170 of these sheets stack up to the 85 mm long iron core of a servomotor's stator, which makes 255,000 a year. About the shaft axis, a 41 mm rotor with six poles of 1.15 mWb turns inside at 3,000 rpm, and an aluminium body with a 72 seat must grip the core against 9 N m; nine coils, each 43 turns of 0.67 wire, lie in 18 evenly spaced slots lined with 0.25 film. A 4 mm dowel reaches in to radius 34 at 90 degrees, and three holding strips, 4 wide, lie between radius 34 and 34.8 at 30, 150 and 270 degrees, with slot centres counted from 0.

With 170 sheets in 85 mm, each is 0.5 thick, which suits a flux that alternates at 150 Hz. I take M400-50A with an insulating phosphate coat. At a quarter of a million sheets a year, a progressive die punches them.

The bore is 42, for a 0.5 air gap. Teeth are 3.9 wide with parallel sides, which leaves the slots pear-shaped. Three teeth carry a pole's flux: 1.15 mWb/(3 × 3.9 × 85 mm²) = 1.2 T on average. Behind the slots 5.6 of iron carries half of it, also at 1.2 T.

The slot mouth is 2 wide, which passes the wire and still keeps the tooth tips broad. The outside is 72.1, for a shrink fit of 0.1. Four notches, 4.2 wide with their floor at radius 33.6, take dowel and strips. All four lie behind a tooth, where the iron is deepest. Even so, only 4.1 is left from a notch's corner to the nearest slot, and half a pole's flux makes 1.15 mWb/(2 × 4.1 × 85 mm²) = 1.7 T there. M400-50A still carries that over so short a way.

The part in CadQuery (millimetres):

```python
"""Stator lamination."""

from math import cos, radians, sin, tan
import cadquery as cq

STATOR_D = 72
STATOR_BORE = 42
STATOR_SHRINK = 0.1
LAMINATION_T = 0.5
SLOTS, TOOTH_W, SLOT_R, SLOT_MOUTH_W, SLOT_SHOULDER, PUNCH_R = 18, 3.9, 2.85, 2, 22, 0.3
SLOT_PITCH = 360 / SLOTS
SLOT_CENTRE = (SLOT_R + TOOTH_W / 2) / sin(radians(SLOT_PITCH / 2))
CLEATS = 3
CLEAT_ANGLE = 30
NOTCH_W, NOTCH_FLOOR = 4.2, 33.6
DOWEL_ANGLE = 90

CLEAT_ANGLES = [CLEAT_ANGLE + 360 * k / CLEATS for k in range(CLEATS)]
NOTCH_ANGLES = [*CLEAT_ANGLES, DOWEL_ANGLE]


def slot_corners(inset, start):
    """A slot along +X, inset from its walls and cut off at a radius: flank, round bottom, flank."""
    half, radius = radians(SLOT_PITCH / 2), SLOT_R - inset
    x, y = SLOT_CENTRE - radius * sin(half), radius * cos(half)
    mouth = y - (x - start) * tan(half)
    return [(start, -mouth), (x, -y), (SLOT_CENTRE + radius, 0), (x, y), (start, mouth)]


def pear(corners):
    return (
        cq.Workplane("XY")
        .moveTo(*corners[0])
        .lineTo(*corners[1])
        .threePointArc(corners[2], corners[3])
        .lineTo(*corners[4])
        .close()
    )


slot_mouth = (
    cq.Workplane("XY")
    .center(SLOT_SHOULDER - 1, 0)
    .rect(3, SLOT_MOUTH_W)
    .extrude(LAMINATION_T)
)
slot = (
    pear(slot_corners(0, SLOT_SHOULDER))
    .extrude(LAMINATION_T)
    .edges("|Z and <X")
    .fillet(PUNCH_R)
    .union(slot_mouth)
)
notch = (
    cq.Workplane("XY")
    .box(NOTCH_W, NOTCH_W, LAMINATION_T, centered=(False, True, False))
    .translate((NOTCH_FLOOR, 0, 0))
)

lamination = (
    cq.Workplane("XY")
    .circle((STATOR_D + STATOR_SHRINK) / 2)
    .circle(STATOR_BORE / 2)
    .extrude(LAMINATION_T)
)
for k in range(SLOTS):
    lamination = lamination.cut(slot.rotate((0, 0, 0), (0, 0, 1), k * SLOT_PITCH))
for angle in NOTCH_ANGLES:
    lamination = lamination.cut(notch.rotate((0, 0, 0), (0, 0, 1), angle))

result = lamination
```
